Inside a robot's round base, a 60 mm corrugated conduit lies in a flat spiral between 137 and 295 mm radius and slides over the floor as the robot swings ±185°, all day; this part gives it a smooth surface on the steel floor plate. From the base's centre, the wall stands at 377 mm radius, a drain grommet with a 6 mm bore sits flush in a 16 mm hole in the middle, and a conduit clamp with a foot of 82 × 36 mm is screwed down 320 mm out at a bearing of 139°, its long side pointing along 130°. Temperature changes with the hall, some water and oil may drip in, and 500 are made a year.

Acetal slides well against a plastic conduit and takes up little water or oil, so the liner is a 3 mm acetal sheet, cut by laser. It lies loose: screw heads would catch the conduit, and a fixed sheet would buckle as it warms.

The diameter is 732 mm. That leaves 11 mm to the wall all round, against less than 1 mm of radial growth over 20 K. A notch 42 mm wide, open at the rim, fits round the clamp's foot with 3 mm on each side and 4 mm at its inner end. The foot thus keeps the liner from turning with the conduit, and no other fixing is needed. The 32 mm hole in the middle keeps the drain open. The sheet can shift 11 mm away from the clamp before it meets the wall, and then covers 3 mm of the grommet's rubber, but the hole's edge is still 16 − 11 = 5 mm from the middle, which is 2 mm clear of the 6 mm bore.

The part in CadQuery (millimetres):

```python
"""Floor liner."""

import math
import cadquery as cq

FOOT_Z = 20  # the notch is cut from this height down to the liner's underside at z = 0
LINER_R = 366
LINER_T = 3
CLAMP_W = 36
CLAMP_SCREWS = 66


def polar(radius, angle):
    return radius * math.cos(math.radians(angle)), radius * math.sin(math.radians(angle))


FLOOR_DRAIN_D = 16

notch = (
    cq.Workplane("XY")
    .center(-10, 0)
    .rect(CLAMP_SCREWS + 44, CLAMP_W + 6)
    .extrude(FOOT_Z)
    .edges("|Z")
    .fillet(3)
    .rotate((0, 0, 0), (0, 0, 1), -50)
    .translate((*polar(320, 139), 0))
)

# The cable loop glides on it. It lies free to swell, and the harness clamp's foot keeps it from turning
result = (
    cq.Workplane("XY")
    .circle(LINER_R)
    .extrude(LINER_T)
    .cut(notch)
    .faces(">Z")
    .workplane()
    .hole(2 * FLOOR_DRAIN_D)
)
```
